Design the floor of a rail-borne welding carriage, 300 a year. It carries 20 kg amid spatter. Datum: x from the centre line, y from the body's front, z from the floor's underside.

- Gear unit, lowered from above: M5 feet at (±30, 30) and (±57, 131). Case ±47 wide, y 36 to 138, belly ±13 from y 28. Wheels 78 across, x ±64 to 86, axis y 66, z 7.
- Clutch rod, left: y 112, z 7, 19 mm bush. Its knob's 9 mm tongue drops into the side wall.
- Idlers 48 across, 22 wide, at (±75, 305), axis z -8; M8 bolts at (±40, 305).
- M4: end plates (±50, 12.5 and 347.5), idler cover (±50, 267), earth studs (78, 175), (74, 222).
- Power supply, M3: x -80 and -18, y 165 and 239.
- Rail sensors, 13 mm nuts: (75, 12.5 and 347.5).
- Hood: inside ±98.5, M4 at y 45, 265, 350, z 20. Close its 13 mm slots at y 305 up to z 76.

Most of the front half has to be open for the gear unit, so the stiffness must come from the sides. I fold a channel from 2 mm steel, 197 mm wide, with flanges 32 mm high that run past the opening on both sides. Laser and press brake need no tooling of their own.

One window follows the outline of case, belly, wheels and clutch, with 2 mm beside the wheels. The front foot holes leave a web of only 1.75 mm to it; the feet clamp over that web. The idlers get their own windows, 26 x 50.

The flanges take clinch nuts for the hood, since 2 mm is too thin for an M4 thread. At y 305 each flange rises as a 28 mm wide tongue to z 76, which closes the hood's slot from behind. A 10 mm slot in the left flange takes the knob's tongue. Notches at both ends clear the sensor nuts. The sheet is powder coated white, but masked on both faces round the two earth studs: their seats stay bare, since the coating would insulate the earth from the sheet.

The part in CadQuery (millimetres):

```python
"""Base."""

import math
import cadquery as cq

CLEAR = {3: 3.4, 4: 4.5, 5: 5.5, 6: 6.6, 8: 9}
CLINCH = {4: (5.4, 7.9), 5: (6.4, 8.7)}  # clinch nuts: shank, body
RAIL_LEG, RAIL_WALL, GAUGE = 20, 3, 150
RIDGE = (RAIL_LEG + RAIL_WALL) / math.sqrt(2)
DECK = RIDGE + 28
BODY_W = 200
BODY_L = 360
SHEET = 1.5
BASE_T = 2
BASE_H = 32
INSIDE_X = BODY_W / 2 - SHEET
BASE_Y = (2, BODY_L - 2)
FOOT_X = 50
FOOT_Y = 12.5
PANEL_SCREWS, REAR_FOOT_SCREWS = ([(-FOOT_X, y), (FOOT_X, y)] for y in (FOOT_Y, BODY_L - FOOT_Y))
SENSOR_NOTCH = 17
HOOD_SCREWS = [(y, 20) for y in (45, 265, BODY_L - 10)]  # y, z
SLOT_COVER = 28
SUPPLY_AT, SUPPLY_HOLES = (-49, 202), [(x, y) for x in (-37, 37) for y in (-31, 31)]
BASE_EARTHS_AT = [(78, 175), (74, 222)]
AXLE_Y, TREAD_D, RIM_H, WHEEL_W = 66, 70, 4, 22
AXLE_Z = RIDGE + TREAD_D / 2
WHEEL_X = GAUGE / 2 - WHEEL_W / 2
CASE_X = 47
CASE_R = 30
CASE_REAR = 72
BELLY_X = 13
BELLY_R = 38
FRONT_COLUMNS = [(x, -36) for x in (-30, 30)]
CASE_FEET = FRONT_COLUMNS + [(x, 65) for x in (-57, 57)]
CLUTCH_Y = 46
CLUTCH_BUSH = dict(seat=16, inside=6, collar=19, collar_l=15, tail=12, length=45, well=12, well_l=10)
CLUTCH_KNOB = (14, 41)
TONGUE_SLOT = 10
IDLER_D = 40
TUNNEL, TUNNEL_FOOT = (58, 20), 16  # the idlers' cover: length, height
PILLAR_X = 40
ARM_Y = 305
ARM_Z = 102
ARM_H = 50
TUNNEL_SCREWS = [(x, ARM_Y - (TUNNEL[0] + TUNNEL_FOOT) / 2 - 1) for x in (-FOOT_X, FOOT_X)]


def block(xs, ys, zs):
    size = [b - a for a, b in (xs, ys, zs)]
    return cq.Workplane("XY").box(*size, centered=False).translate((xs[0], ys[0], zs[0]))


rim = TREAD_D / 2 + RIM_H + 2
outer = WHEEL_X + WHEEL_W + 2

# the folded sheet
base = block((-INSIDE_X, INSIDE_X), BASE_Y, (0, BASE_H)).edges("|Y and <Z").fillet(2 * BASE_T)
base = base.cut(
    block((-INSIDE_X + BASE_T, INSIDE_X - BASE_T), BASE_Y, (BASE_T, BASE_H + 10))
    .edges("|Y and <Z")
    .fillet(BASE_T)
)

# the drive unit hangs through the floor
wheel = WHEEL_X - 2
case_x, case_r, case_rear = CASE_X + 3.5, CASE_R + 1.5, CASE_REAR + 1.5
belly_x, belly_r = BELLY_X + 2, BELLY_R + 1.5
clutch = CLUTCH_Y + CLUTCH_BUSH["collar"] / 2 + 1.5
window = (
    cq.Workplane("XY", origin=(0, AXLE_Y, 0))
    .polyline([
        (-outer, -rim), (-wheel, -rim), (-wheel, -case_r),
        (-belly_x, -case_r), (-belly_x, -belly_r), (belly_x, -belly_r), (belly_x, -case_r),
        (wheel, -case_r), (wheel, -rim), (outer, -rim), (outer, rim), (wheel, rim), (wheel, case_r),
        (case_x, case_r), (case_x, case_rear), (-case_x, case_rear), (-case_x, clutch), (-outer, clutch),
    ])
    .close()
    .extrude(BASE_T)
    .edges("|Z")
    .fillet(2)
)
base = base.cut(window)

idler_windows = (
    cq.Workplane("XY", origin=(0, ARM_Y, 0))
    .pushPoints([(-GAUGE / 2, 0), (GAUGE / 2, 0)])
    .rect(WHEEL_W + 4, IDLER_D + 2 * RIM_H + 2)
    .extrude(BASE_T)
    .edges("|Z")
    .fillet(2)
)
base = base.cut(idler_windows)

# notches for the rail sensors' nuts
notches = (
    cq.Workplane("XY")
    .pushPoints([(GAUGE / 2, y) for y in (0, BODY_L)])
    .slot2D(2 * FOOT_Y + SENSOR_NOTCH, SENSOR_NOTCH, 90)
    .extrude(BASE_T)
)
base = base.cut(notches)

# tongues behind the hood's slots
for x in (-INSIDE_X, INSIDE_X - BASE_T):
    tongue = block(
        (x, x + BASE_T),
        (ARM_Y - SLOT_COVER / 2, ARM_Y + SLOT_COVER / 2),
        (BASE_H - 5, ARM_Z - ARM_H / 2 - 1),
    )
    base = base.union(tongue.edges("|X").fillet(3))

slot = TONGUE_SLOT / 2
base = base.cut(block(
    (-INSIDE_X, -outer + 1),
    (AXLE_Y + CLUTCH_Y - slot, AXLE_Y + CLUTCH_Y + slot),
    (0, AXLE_Z - DECK + CLUTCH_KNOB[0] / 2 + 0.5),
))

for d, places in (
    (CLEAR[5], [(x, AXLE_Y + y) for x, y in CASE_FEET]),
    (CLEAR[4], PANEL_SCREWS + REAR_FOOT_SCREWS + TUNNEL_SCREWS),
    (CLEAR[8], [(-PILLAR_X, ARM_Y), (PILLAR_X, ARM_Y)]),
    (4, BASE_EARTHS_AT),
    (CLEAR[3], [(SUPPLY_AT[0] + y, SUPPLY_AT[1] + x) for x, y in SUPPLY_HOLES]),
):
    base = base.cut(cq.Workplane("XY").pushPoints(places).circle(d / 2).extrude(BASE_T))

base = base.cut(
    cq.Workplane("YZ").pushPoints(HOOD_SCREWS).circle(CLINCH[4][0] / 2).extrude(INSIDE_X, both=True)
)

result = base
```
